Background: the front cover of a floor-cleaning robot is screwed to brackets that hang from the edge of its steel chassis plate.

- The plate is 10 mm thick and its edge may be notched. Its underside is the datum.
- Four places need a bracket. At two of them the cover has M6 screws 15 and 53 mm below the datum; at the other two, one M6 screw 75 mm below it. One part should serve all four.
- The screws come from outside and reach 7 to 9 mm past the bracket's outer face. Nobody can hold a nut behind it.
- A person leaning on the cover puts 150 N on one bracket, square to its face, at the lowest screw.
- Wet floor, detergent splashes.
- 1,200 a year.

Since no nut can be held behind the bracket, it must carry the threads itself. I cut it from 8 mm S235, which gives an M6 screw more than one diameter of thread. Laser cutting needs no tool of its own. The laser leaves the holes out, since a tap would only follow them: they are drilled and tapped after welding, in the chassis' jig, so that they suit the cover and not the weld's distortion.

One blank fits all four places. The model shows all three holes, at 15, 53 and 75 mm below the plate; each bracket is drilled only for the one or two screws that the cover has there. The tab is 22 mm wide. Its neck narrows to 14 mm and enters a notch in the plate by 7 of the 10 mm, which leaves room for the weld. The shoulders bear on the underside and set the height.

150 N at 75 mm bends the 14 x 8 mm neck with 11,250 N mm, or 75 MPa, well below the steel's 235. Powder coat keeps off the rust.

The model, in CadQuery:

```python
"""Long tab. The origin is the top hole's centre, on the outer face; y points up and z outward, and the chassis plate's underside lies at y = 15."""

import cadquery as cq

SCOOP_Z = (241, 203)
BUMPER_SCREW_Z = 181
PLATE_Z = 256
PLATE_T = 10
PLATE_TOP = PLATE_Z + PLATE_T
TAB_WIDE = 22
TAB_NECK = 14
TAB_T = 8
TAB_END = 10
COVER_SCREW_Z = SCOOP_Z[0]


def both_sides(half):
    """A symmetric outline from its +x half."""
    return [*half, *[(-x, y) for x, y in reversed(half) if x]]


TAB_DROPS = [COVER_SCREW_Z - z for z in (*SCOOP_Z, BUMPER_SCREW_Z)]
TAB_TOP = PLATE_TOP - 3
end = -TAB_DROPS[-1] - TAB_END
shoulder = PLATE_Z - COVER_SCREW_Z
neck = TAB_TOP - COVER_SCREW_Z

result = (
    cq.Workplane("XY")
    .polyline(both_sides([(TAB_WIDE / 2, end), (TAB_WIDE / 2, shoulder), (TAB_NECK / 2, shoulder), (TAB_NECK / 2, neck)]))
    .close()
    .extrude(-TAB_T)
    .edges("|Z and <Y")
    .fillet(3)
    # a hole of a screw's own size is tapped
    .faces(">Z")
    .workplane(origin=(0, 0, 0))
    .pushPoints([(0, -drop) for drop in TAB_DROPS])
    .hole(6)
)
```
